Design the arm that carries a front motor of a quadcopter. One shape serves left and right. Datum: the hub point on the craft's centre plane; u runs out along the arm, v across it, in mm.

- The centre plane crosses the arm's axis at 74° at the datum; the opposite arm fills its other side. An M3 screw stands on the datum.
- Clamp plates 5 apart cover the arm to u = 48, with M3 screws at u = 27.5 and 38.5.
- Board screw heads stand in the same gap at (12.4, 6.9), up to 4 in diameter, and (18.9, 10.5), 5.7 in diameter; on the other hand they are at minus v.
- Motor axis at u = 129.5: four M3 screws on a 16 or 19 circle, at 45° to the arm, and a shaft clip that needs a 7.5 hole.
- Thrust 20 N upward at the motor; leads lie on top.
- No more than 25 g; used outdoors.
- 1,000 a year.

Thrust bends the arm over 129.5 - 48 = 81.5 mm, so the moment at the clamp's edge is 1,630 N·mm. I rout it from 5 mm 7075-T6 plate, which fills the clamp gap, and anodise it.

Solid, it would be needlessly heavy. Three pockets 4 mm deep in the underside take out about 6 g and leave the top flat for the leads. At the clamp's edge the remaining channel has I = 79 mm⁴ and sees about 63 MPa, against a yield near 500 MPa. The flanks taper from 18 mm at the root to a neck of about 10.4 mm.

The root is cut to the centre plane with 0.05 mm to spare and half-rounds the hub screw. Notches for the board screw heads are cut on both flanks, so the arm can be used on either side. At the motor, four radial slots 3.2 mm wide cover both screw circles. The clamp holes are countersunk 0.3 mm below, where the screws enter.

CAD program (CadQuery, mm):

```python
"""Front arm."""

import math
import cadquery as cq

M3_HOLE = 3.2
M3_HEAD_HOLE, M2_HEAD_HOLE = 6.2, 4.2  # pass the heads of the buyer's screws
ARM_T = 5
FRONT_HEADING = 106
FRONT_REACH = 129.5
FRONT_FLANK = [(24, 9, 40), (72, 5, 300)]  # along the arm, half width, corner radius
FRONT_BOLTS = [(27.5, 0), (38.5, 0)]  # along and across the arm
ROOT_GAP, ROOT_R = 0.05, 1  # each root to the centre line and its corners
BOLT_LEAD = 0.3  # where the screws enter the arms
FRONT_POCKETS = [(43, 66, 4.8, 3.6), (68, 91, 3.5, 3.5), (93, 118, 3.6, 4.8)]
POCKET_DEPTH, POCKET_R = 4, 2.8
MOTOR_PAD = [(-27, 5.5, 60), (-15, 6.5, 8), (-6.5, 11, 4), (0, 8.5, 12), (7, 11, 4), (12, 7, 12), (25, 0, 4.5)]
MOTOR_CIRCLES, MOTOR_BORE = (16, 19), 7.5
VENT_AT, VENT_R, VENT_CORNER = 12, 3.5, 0.8
STACK_M3, STACK_M2 = 30.5, 20
SIDES = (-1, 1)


def along(origin, heading, u, v=0):
    """The point u along a heading from origin, and v to the left of it."""
    c, s = math.cos(math.radians(heading)), math.sin(math.radians(heading))
    return origin[0] + u * c - v * s, origin[1] + u * s + v * c


def pairs(*points):
    """Each point on both sides of the centre line."""
    return [(x, side * y) for x, y in points for side in SIDES]


def both_halves(half):
    return half + [(x, -y, r) for x, y, r in reversed(half) if y]


def profile(corners):
    """A closed outline through corners (x, y, radius)."""
    outline = cq.Workplane("XY")
    for i, (x, y, r) in enumerate(corners):
        corner = cq.Vector(x, y)
        back = (cq.Vector(*corners[i - 1][:2]) - corner).normalized()
        ahead = (cq.Vector(*corners[(i + 1) % len(corners)][:2]) - corner).normalized()
        half_angle = back.getAngle(ahead) / 2
        setback = r / math.tan(half_angle)
        start, end = corner + back * setback, corner + ahead * setback
        outline = outline.lineTo(start.x, start.y) if i else outline.moveTo(start.x, start.y)
        if r:
            middle = corner + (back + ahead).normalized() * (r / math.sin(half_angle) - r)
            outline = outline.threePointArc((middle.x, middle.y), (end.x, end.y))
    return outline.close()


def mitre(v):
    """Where the root meets the centre line of the frame, v across the arm."""
    heading = math.radians(FRONT_HEADING)
    return (ROOT_GAP + v * abs(math.cos(heading))) / math.sin(heading)


# An arm along +X from its hub, its root pointed to butt against its twin on the centre line
root = FRONT_FLANK[0][1]
half = [
    (mitre(0), 0, 0),
    (mitre(root), root, ROOT_R),
    *FRONT_FLANK,
    *((FRONT_REACH + u, v, r) for u, v, r in MOTOR_PAD),
]
arm = profile(both_halves(half)).extrude(ARM_T)

# hub screw and motor bore
arm = arm.cut(cq.Workplane("XY").circle(M3_HOLE / 2).extrude(ARM_T))
arm = arm.cut(cq.Workplane("XY").center(FRONT_REACH, 0).circle(MOTOR_BORE / 2).extrude(ARM_T))

# The four screw slots and the vent of the motor pad
inner_circle, outer_circle = MOTOR_CIRCLES
arm = arm.cut(
    cq.Workplane("XY", origin=(FRONT_REACH, 0, 0))
    .polarArray((inner_circle + outer_circle) / 4, 45, 360, 4)
    .slot2D((outer_circle - inner_circle) / 2 + M3_HOLE, M3_HOLE)
    .extrude(ARM_T)
)
vent = [(*along((FRONT_REACH + VENT_AT, 0), 120 * k, VENT_R), VENT_CORNER) for k in range(3)]
arm = arm.cut(profile(vent).extrude(ARM_T))

for start, end, inner, outer in FRONT_POCKETS:
    pocket = both_halves([(start, inner, POCKET_R), (end, outer, POCKET_R)])
    arm = arm.cut(profile(pocket).extrude(POCKET_DEPTH))

arm = (
    arm.faces("<Z")
    .workplane(origin=(0, 0, 0))
    .pushPoints(FRONT_BOLTS)
    .cskHole(M3_HOLE, M3_HOLE + 2 * BOLT_LEAD, 90)
)

# notches for the heads of the stack screws
small, large = (along((0, 0), -FRONT_HEADING, -pitch / 2, pitch / 2) for pitch in (STACK_M2, STACK_M3))
arm = arm.cut(
    cq.Workplane("XY")
    .pushPoints(pairs((small[0], 2 * small[1])))
    .slot2D(2 * small[1] + M2_HEAD_HOLE, M2_HEAD_HOLE, 90)
    .extrude(ARM_T)
)
arm = arm.cut(cq.Workplane("XY").pushPoints(pairs(large)).circle(M3_HEAD_HOLE / 2).extrude(ARM_T))

result = arm
```
